This plate closes the bottom of a mower's disc motor and holds the lower spindle bearing. Two per mower, 100,000 a year.

Datum: top face of the plastic deck, on the spindle's axis, heights upward.
- The deck has a Ø28.3 mm hole and four Ø4.5 mm holes on a 35 mm radius. Screws come from below and thread into the motor's cup.
- The cup stands at 3 mm and has a Ø50.05 mm bore. It must be centred on the bearing.
- The bearing is a 608 (8 × 22 × 7 mm), from −4 to 3 mm.
- Windings begin at 6 mm, between 18.8 and 23.3 mm radius.
- The turning disc hub has a neck that narrows to Ø12.4 mm at its end, at −4 mm, and a collar of Ø31 mm inside that reaches up to −5.2 mm. Wet grass must not get past them easily.
- 2,500 rpm. A lost blade gives a turning side force of about 10 N.

The spindle runs true only if bearing and cup share one centre. So the plate has a bored seat for the bearing and, on top, a raised ring of Ø50 that fits the cup's bore. Aluminium holds both sizes when the motor is warm. Die casting leaves the bearing seat and this ring to machine: a cast Ø50 varies by about ±0.1 mm, and the cup's bore leaves only 0.05 mm of play. Draft would also taper a cast ring to Ø49.8 at its top. So the ring is straight, at Ø50 (0/−0.03 mm), which leaves 0.05 to 0.08 mm of play in a Ø50.05 bore. It is cast at least 0.5 mm larger across, and turned in one chucking with the seat, since both are reached from above. Its top edge is rounded by 0.4 mm, to lead it into the cup.

The bearing drops in from above onto a shoulder with a Ø17 opening, which supports its outer ring only. The seat is Ø22.02, so the ring slides in and is bonded without squeezing the balls.

Below the deck the boss reaches down to −7 mm. It passes 1.8 mm into the disc hub's collar, so grass and water have to turn two corners before they reach the bearing.

The flange is 3 mm thick and Ø60, with four lugs for the screws, which clamp it between deck and cup. The raised ring ends at 5 mm, 1 mm under the windings.

The part in CadQuery (millimetres):

```python
"""Motor plate. Heights count from the ground: the deck's top face, the brief's datum, lies at z = PAN_Z = 80."""

import math
import cadquery as cq

CUT_HEIGHT = 55
PAN_Z = CUT_HEIGHT + 25
MOTOR_BOLT_R = 35
STATOR_D = 50
BONDED = 0.02


def lean(height, draft):
    return abs(height) * math.tan(math.radians(draft))


def ear(u, z0, z1, r=6, reach=11, draft=1.5):
    """A screw's lug at (u, 0) that widens toward its root, which lies on the axis side."""
    tip = (
        cq.Sketch()
        .polygon([
            (u - reach, -r * 1.35),
            (u + r, -r * 0.85),
            (u + r, r * 0.85),
            (u - reach, r * 1.35),
            (u - reach, -r * 1.35),
        ])
        .vertices(">X")
        .fillet(r * 0.9)
    )
    return cq.Workplane("XY", origin=(0, 0, z0)).placeSketch(tip).extrude(z1 - z0, taper=draft)


z, bore = PAN_Z, (22 + BONDED) / 2
rim = 0.4

plate = (
    cq.Workplane("XZ")
    .moveTo(8.5, z - 7)
    .lineTo(13.7, z - 7)
    .lineTo(14, z)
    .lineTo(30, z)
    .lineTo(29.9, z + 3)
    .lineTo(STATOR_D / 2, z + 3)
    .lineTo(STATOR_D / 2, z + 5 - rim)
    .tangentArcPoint((STATOR_D / 2 - rim, z + 5), relative=False)
    .lineTo(22.5, z + 5)
    .lineTo(22.3, z + 3)
    .lineTo(bore, z + 3)
    .lineTo(bore, z - 4)
    .lineTo(8.7, z - 4)
    .close()
    .revolve(360, (0, 0, 0), (0, 1, 0))
)

bolt_hole = cq.Solid.makeCone(4.5 / 2, 4.5 / 2 + lean(3, 4), 3, cq.Vector(MOTOR_BOLT_R, 0, PAN_Z))
lug = ear(MOTOR_BOLT_R, PAN_Z, PAN_Z + 3, 5.5, 8, 3).cut(cq.Workplane(obj=bolt_hole))

for k in range(4):
    plate = plate.union(lug.rotate((0, 0, 0), (0, 0, 1), 45 + 90 * k))

result = plate
```
